- Grips the edge of a T-shirt that lies on a table; it works in pairs on an air gripper.
- Jaw: a flat face, 18 × 18 mm, with two M3 screws coming through it, 9 mm apart and 9.5 mm from its lower edge.
- The jaw's face stands 20 mm from the gripper's middle when open and 10 mm when closed.
- A rubber pad, 18 × 24 × 2.5 mm, is glued on at the tip. The pads must meet just before the stroke ends.
- The tip has to reach at least 45 mm beyond the screws and slip under cloth.
- Force: up to 55 N at the pad.
- Four a robot, so 800 a year.

To meet before the jaws stop, finger and pad together must be a little over 10 mm thick. The root is therefore 8 mm, and the pads touch 0.5 mm early, so the cylinder's force goes into the cloth.

The front is flat for the pad. The back is flat for 20 mm, where it lies on the jaw, and then tapers until the finger is 3 mm thick at the pad's end. The finger is 70 mm long and reaches 62 mm past its screws.

A finger that ends flush with its pad does not slip under a hem: the cloth meets a square end 5.5 mm thick, which pushes it along. This one therefore runs on 8 mm past the pad, and its front slopes there from 3 mm down to a 1 mm edge at the back. That edge is rounded by 0.4 mm on both sides, and the finger is tumbled to round the edges along its flanks, so that they don't snag. The pad's designer is asked for a 2 mm bevel on the pad's end, which is otherwise a 2.5 mm step behind the slope.

Bending is worst at the jaw's edge: 55 N × 33.5 mm on a section of 18 × 8 mm gives 9.6 MPa, which is little for 6061-T6.

The profile is the same across the whole 18 mm width, so it is milled from flat bar lying on its side. The M3 threads go right through the root, and the screws come from behind the jaw, which leaves no screw heads on the gripping side.

The model, in FreeCAD:

```python
"""Finger. y = 0 is the jaw's face, and the gripper's middle lies toward -y; z = 0 is the face that the gripper is screwed down on, 34.5 mm below the jaw's lower edge."""

import FreeCAD as App
import Part
from FreeCAD import Vector

GRIPPER = (30, 64, 34)
JAW = (18, 10, 18)
FINGER_LENGTH = 62  # to the pad's end
FINGER_ROOT = 8
FINGER_TIP = 3  # thickness at the pad's end
FINGER_WEDGE, FINGER_EDGE, FINGER_ROUNDING = 8, 1, 0.4  # the wedge that slips under cloth: length past the pad, thickness of its edge, radius of that edge's corners

FINGER_SCREWS = [(way * 4.5, GRIPPER[2] + 10) for way in (1, -1)]


def finger_outline():
    """(y, z): the back lies on the jaw, the flat front carries the pad and slopes to a thin edge past it."""
    root, back = GRIPPER[2] + 2, FINGER_TIP - FINGER_ROOT
    pad_end = root + FINGER_LENGTH
    edge = pad_end + FINGER_WEDGE
    return [(0, root), (0, root + 20), (back, pad_end), (back, edge), (back - FINGER_EDGE, edge), (-FINGER_ROOT, pad_end), (-FINGER_ROOT, root)]


def finger_cuts():
    return [Part.makeCylinder(3 / 2, FINGER_ROOT, Vector(x, -FINGER_ROOT, z), Vector(0, 1, 0)) for x, z in FINGER_SCREWS]


points = [Vector(-JAW[0] / 2, y, z) for y, z in finger_outline()]
finger = Part.Face(Part.makePolygon(points + points[:1])).extrude(Vector(JAW[0], 0, 0))

# the long edges at the wedge's thin end
top = finger.BoundBox.ZMax
corners = [e for e in finger.Edges if e.CenterOfMass.z > top - 0.01 and e.Length > JAW[0] - 0.01]
finger = finger.makeFillet(FINGER_ROUNDING, corners)

finger = finger.cut(finger_cuts())

result = finger
Part.show(result)
```
